- Holds a floor squeegee's bar, which must slide out sideways by hand. The rail stays on the machine.
- Datum: middle of the bar's top face.
- Bar: 514 long, 20 wide. Its T stands on the top face: neck 8 wide and 2.5 high, head 12 wide and 3 high.
- Carrying arm: underside 11 mm above the datum. Its M5 screws at x ±30 and ±75 reach 5 mm down.
- Suction nozzle on top at x 142: opening 26 × 14, and two M4 screws 29 mm either side reaching 5 mm down.
- An M5 thumb screw passes down into the bar at x 251.
- Load: 40 N up from the floor; 540 N down, spread along the bar, if it is caught.
- Dirty water, grit.
- Yearly need: 2,000.

The section is the same from end to end, so it is extruded in 6063-T6, sawn to 514 mm, drilled and anodised. It is 20 × 11 mm, filling the space between bar and arm.

The groove follows the bar's T with 0.3 mm of play all round, so grit doesn't stop it sliding. Above the groove 5.2 mm of metal remains. That gives the M5 screws about one diameter of thread, and their tips stop 0.2 mm short of the groove, clear of the sliding T.

With the bar caught, the rail overhangs the last arm screw by 182 mm. Alone it sees 1.05 N/mm × 182²/2 = 17,400 N mm, on a section modulus of 225 mm³ at the screw hole: about 77 MPa, which this alloy holds.

The suction slot is milled through at x 142 and leaves 3 mm of wall on each side. The thumb screw has a 5.5 mm clearance hole.

CAD program (build123d, mm):

```python
"""Squeegee rail. Stays on the arm with nozzle and hose; z = 0 lies on the bar."""

from functools import cache
from build123d import *

def rod(d, start, way, length, d_end=None):
    """A cylinder or cone from start."""
    at = Plane(origin=start, z_dir=way)
    return Solid.make_cylinder(d / 2, length, at) if d_end is None else Solid.make_cone(d / 2, d_end / 2, length, at)


def sideways(x, y=0, z=0):
    """A plane across x: its x is y and its y is z."""
    return Plane((x, y, z), (0, 1, 0), (1, 0, 0))


def outline(corners, radii=0, mode=Mode.ADD):
    """A polygon in the current sketch; radii is one radius for all corners, or {corner: radius}."""
    face = Face(Wire.make_polygon(corners))
    for k, r in (radii if isinstance(radii, dict) else dict.fromkeys(range(len(corners)), radii)).items():
        if r:
            face = face.fillet_2d(r, [min(face.vertices(), key=lambda v: (Vector(v) - Vector(corners[k])).length)])
    add(face if face.normal_at().Z > 0 else -face, mode=mode)


def both_sides(corners):
    """A symmetric outline from its half at +x."""
    return [*corners, *((-x, y) for x, y in corners[::-1] if x)]


CUT = Mode.SUBTRACT
CLEAR = {3: 3.4, 4: 4.5, 5: 5.5, 6: 6.6, 8: 9}  # clearance holes
TOOL_TOP = 36
SQUEEGEE_Y = -94
SQUEEGEE_KNOB_X = 251
RAIL_TOP, RAIL_SCREWS = 47, [(s * x, SQUEEGEE_Y) for x in (30, 75) for s in (1, -1)]  # the squeegee slides sideways out of this rail
SUCTION_X = 142


def span(x, y, r=0, mode=Mode.ADD):
    """A rectangle in the current sketch between the given pairs of coordinates."""
    outline([(x[0], y[0]), (x[1], y[0]), (x[1], y[1]), (x[0], y[1])], r, mode)


def level(z):
    return Plane.XY.offset(z)


BAR_HALF = 257
BAR_W = 20
BAR_H = 16
SUCTION_SLOT = (26, 14)
NOZZLE_SCREW = 29
TEE_NECK, TEE_HEAD, TEE_PLAY = (8, 2.5), (12, 3), 0.3  # width and height of the bar's T, which runs in the rail


def tee(foot, play=0.0):
    """Half of the T that stands on that height, or of its groove."""
    neck, head, chin = TEE_NECK[0] / 2 + play, TEE_HEAD[0] / 2 + play, foot + TEE_NECK[1] - play
    return [(neck, foot), (neck, chin), (head, chin), (head, chin + TEE_HEAD[1] + 2 * play)]


@cache
def rail_section():
    with BuildSketch() as section:
        span((-BAR_W / 2, BAR_W / 2), (0, RAIL_TOP - TOOL_TOP), {2: 2, 3: 2})
        outline(both_sides(tee(0, TEE_PLAY)), mode=CUT)
    return section.sketch


def suction_slot():
    with BuildSketch(level(0)) as slot:
        with Locations((SUCTION_X, 0)):
            SlotOverall(*SUCTION_SLOT)
    extrude(slot.sketch, amount=BAR_H, both=True, mode=CUT)


top, roof = RAIL_TOP - TOOL_TOP, RAIL_TOP - TOOL_TOP - TEE_NECK[1] - TEE_HEAD[1]
with BuildPart() as rail:
    extrude(sideways(-BAR_HALF) * rail_section(), amount=2 * BAR_HALF, dir=(1, 0, 0))
    suction_slot()
    for d, places in ((5, [x for x, _ in RAIL_SCREWS]), (4, [SUCTION_X - NOZZLE_SCREW, SUCTION_X + NOZZLE_SCREW]), (CLEAR[5], [SQUEEGEE_KNOB_X])):
        add([rod(d, (x, 0, top), (0, 0, -1), roof) for x in places], mode=CUT)

result = rail.part
```
